Navigation lamps sit at the outer tips of a hexacopter's motor housings, where they are easily knocked; something must hold each lamp and shield it from above and from the sides. From the motor's axis, at arm height, the housing's flat front stands 36 mm out. It has M3 threads 11 mm to either side and 4 mm down, and a 4 mm wire hole between them. The lamp is a 45 degree ring segment from 44.1 to 60 mm radius, reaching from arm height to 17 mm below, and must shine outward and down. The motor's fixed base begins 14 mm up, and its spinning ring 19 mm up. Sun and spray; 720 a year, with no mould.

With no mould to pay for, I print the hood in PA12 powder, which is tough enough for knocks and needs no supports under the roof.

It is a 56 degree segment round the motor's axis, reaching 61 mm out, so its roof just covers the lamp. A 46 degree recess below arm height takes the lamp, which is glued in. That leaves a cheek of about 4 to 5 mm on each side, with the front and underside open for the light.

The back is flat against the housing and 8 mm thick in the middle. Each M3 screw has a 6.5 mm counterbore that leaves 3 mm under its head, so the heads lie behind the lamp. The 4 mm wire hole runs between them. The roof slopes up to 13 mm, which clears the motor's base by 1 mm and the spinning ring by 6 mm.

The model, in CadQuery:

```python
"""Lamp hood."""

import cadquery as cq

CLEAR = {3: 3.4, 4: 4.5, 5: 5.5, 6: 6.6}    # clearance holes
POD_FRONT = 36
HOOD_SCREW = (11, -4)
LAMP_WIRE_D = 4
BOTH = (1, -1)


def sector(profile, degrees):
    return (
        cq.Workplane("XZ")
        .polyline(profile)
        .close()
        .revolve(degrees, (0, 0, 0), (0, 1, 0))
        .rotate((0, 0, 0), (0, 0, 1), -degrees / 2)
    )


def holes(x, points, d, depth):
    return cq.Workplane("YZ", origin=(x, 0, 0)).pushPoints(points).circle(d / 2).extrude(depth)


screws = [(s * HOOD_SCREW[0], HOOD_SCREW[1]) for s in BOTH]

hood = (
    sector([(30, -18), (52, -18), (58, -14), (61, 0), (60, 4), (45, 13), (30, 13)], 56)
    .cut(cq.Workplane("XY").box(POD_FRONT, 60, 40, centered=(False, True, True)))
    .cut(sector([(44, -18), (70, -18), (70, 0), (44, 0)], 46))
    .cut(holes(POD_FRONT, screws, CLEAR[3], 10))
    .cut(holes(POD_FRONT + 3, screws, 6.5, 30))
    .cut(holes(POD_FRONT, [(0, HOOD_SCREW[1])], LAMP_WIRE_D, 10))
)

result = hood
```
